The swinging jaw of locking C-clamp pliers turns a handle's thrust into clamping force. Positions are from its pivot, with the jaw part open.

- Pivot: 7 mm rivet at (0, 0), between cheeks 6.4 mm apart; 9.5 kN.
- Handle: 6.5 mm rivet at (−32.5, −6), in a fork 6.4 mm wide inside; 8.6 kN.
- Pad: 5.5 mm rivet at (−60.7, 93.5), ears 6.7 mm apart. The pad's face looks 27° above +X, and its back is 10.5 mm from the rivet. It turns 27° toward the throat and 15° outward, then must stop. The clamping force, 2 kN, must bypass its rivet.
- Return spring: a hook of 1 mm wire at (−20, −2.5), up to 40 N.
- To shut, the jaw turns 25.6° clockwise. The fixed jaw then fills the cheeks in front of the line (10, 12.5) to (−8.5, 29).
- The work reaches 60 mm in from the pads.
- Quantity: 100,000 a year, used among sparks.

All the loads lie in one plane, so this is a flat blank of C45, 6 mm thick, drilled, hardened and nickel plated. That thickness runs between both pairs of cheeks with 0.2 mm a side.

The arm is 19 to 21 mm wide between its two bends, and 15 to 17 mm from the outer bend to the pad, where the clamping force runs almost along it. Where it turns toward the pivot, the clamping force acts about 79 mm away on a section 21.5 mm deep: 2,000 × 79 / (6 × 21.5² / 6) = about 340 MPa, well within hardened C45.

The holes at the two pivots are 7.2 and 6.7 mm, 0.2 mm over their rivets, so the jaw turns freely. Bosses surround them, and a small lobe between them carries a 3 mm eye for the spring. The edge in front of the pivot slopes back to clear the fixed jaw.

At the tip, a 10.4 mm radius about the pad's rivet bears on the pad's back. The hole there is 5.9 mm, loose enough to leave the rivet unloaded. Flanks at 14° and 25.5° limit the swing.

CAD program (CadQuery, mm):

```python
"""Moving jaw."""

from math import asin, cos, degrees, radians, sin, tan
import cadquery as cq

A = cq.Vector(0, 0)
B = cq.Vector(-32.5, -6)
PIVOT_PLAY = 0.2
BRAZE_GAP, SIDE_PLAY = 0.05, 0.2  # on each side of what is brazed, and of what turns between two cheeks
PLATE = 6  # the moving jaw's thickness
FORK = PLATE / 2 + SIDE_PLAY  # half the room between two cheeks
FIXED_JAW_T, JAW_EDGE_R = 2 * (FORK - BRAZE_GAP), 0.4
REACH = 111.5
MOVING_TIP_ANGLE = 123
TIP_R, TIP_HALF = 10.4, 8.7  # the round end bears on the pad's back
TIP_OUT, TIP_IN = 14, 25.5  # where it runs into the flanks that stop the pad, outward and toward the throat
SPRING_EYE, SPRING_EYE_D = cq.Vector(-20, -2.5), 3
SHEET = 2
CHEEK = FORK + SHEET
PAD_FACE = 12
PAD_SHEET = 1.5
PAD_FORK = FIXED_JAW_T / 2 + SIDE_PLAY
PAD_PLAY = 0.4  # loose on its rivet, so that the jaw's tip takes the load and the ears don't
FRAME_RIVET = (6, 9.5, 2.2, 2 * CHEEK)
JAW_RIVET = (7, *FRAME_RIVET[1:])
TOGGLE_RIVET = (6.5, 8.5, 2, 2 * CHEEK)
PAD_RIVET = (5.5, 9.5, 2.2, 2 * (PAD_FORK + PAD_SHEET))


def polar(length, angle):
    return cq.Vector(length * cos(radians(angle)), length * sin(radians(angle)))


def placed(where, corners):
    """Corners (x, y, radius), moved there."""
    return [(*(where * cq.Location((x, y, 0))).toTuple()[0][:2], r) for x, y, r in corners]


def arc_corner(centre, r, start, end):
    """The corner whose rounding is the arc about that centre between two angles."""
    corner = centre + polar(r / sin(radians(90 - (end - start) / 2)), (start + end) / 2)
    return (corner.x, corner.y, r)


def off_arc(centre, r, angle, length, rounding):
    """A corner that far along the tangent at one end of such an arc."""
    corner = centre + polar(r, angle) + polar(length, angle + 90)
    return (corner.x, corner.y, rounding)


def tip(first, last):
    """The corners of a jaw's round end between its two flanks."""
    left, right = ((TIP_HALF - TIP_R * sin(radians(a))) / cos(radians(a)) for a in (first, last))
    return [off_arc(A, TIP_R, first, left, 1.5), arc_corner(A, TIP_R, -last, first), off_arc(A, TIP_R, -last, -right, 1.5)]


MOVING_TIP = polar(REACH, MOVING_TIP_ANGLE)
TIP_LEAN = degrees(asin(PAD_FACE / REACH))  # turns each tip square to the work when the pads meet
MOVING_TIP_AT = cq.Location(MOVING_TIP, cq.Vector(0, 0, 1), MOVING_TIP_ANGLE - 90 - TIP_LEAN)
MOVING_JAW = [*placed(MOVING_TIP_AT, tip(TIP_OUT, TIP_IN)), (-78.5, 75, 7), (-53.5, 20.5, 5), (-24, 22, 60),
              (-9, 17, 20), (9.5, 6, 9), (9, -10.5, 9), (-4, -9, 8),  # boss at A
              (-12, -1.5, 5), (-18.5, -7, 4), (-23.5, -5.5, 2),  # spring eye
              (-27, -14.5, 6), (-41, -13, 6), (-41.5, -4.5, 2),  # boss at B
              (-47, -1, 9), (-65, 0, 10), (-102, 77.5, 14)]
MOVING_JAW_HOLES = [(A, JAW_RIVET[0] + PIVOT_PLAY), (B, TOGGLE_RIVET[0] + PIVOT_PLAY),
                    (MOVING_TIP, PAD_RIVET[0] + PAD_PLAY), (SPRING_EYE, SPRING_EYE_D)]


def rounded(corners):
    """A closed outline through corners (x, y, radius)."""
    points = [cq.Vector(x, y) for x, y, _ in corners]
    arcs = []
    for i, (_, _, r) in enumerate(corners):
        p = points[i]
        back = (points[i - 1] - p).normalized()
        ahead = (points[(i + 1) % len(points)] - p).normalized()
        half = back.getAngle(ahead) / 2
        middle = p + (back + ahead).normalized() * (r / sin(half) - r)
        arcs.append([(v.x, v.y) for v in (p + back * (r / tan(half)), middle, p + ahead * (r / tan(half)))])

    outline = cq.Workplane("XY").moveTo(*arcs[-1][2])
    for start, middle, end in arcs:
        outline = outline.lineTo(*start).threePointArc(middle, end)
    return outline.close()


blank = rounded(MOVING_JAW).extrude(PLATE / 2, both=True)
blank = blank.faces("<Z or >Z").edges().fillet(JAW_EDGE_R)
for at, d in MOVING_JAW_HOLES:
    blank = blank.cut(cq.Workplane("XY").center(at.x, at.y).circle(d / 2).extrude(PLATE, both=True))

result = blank
```
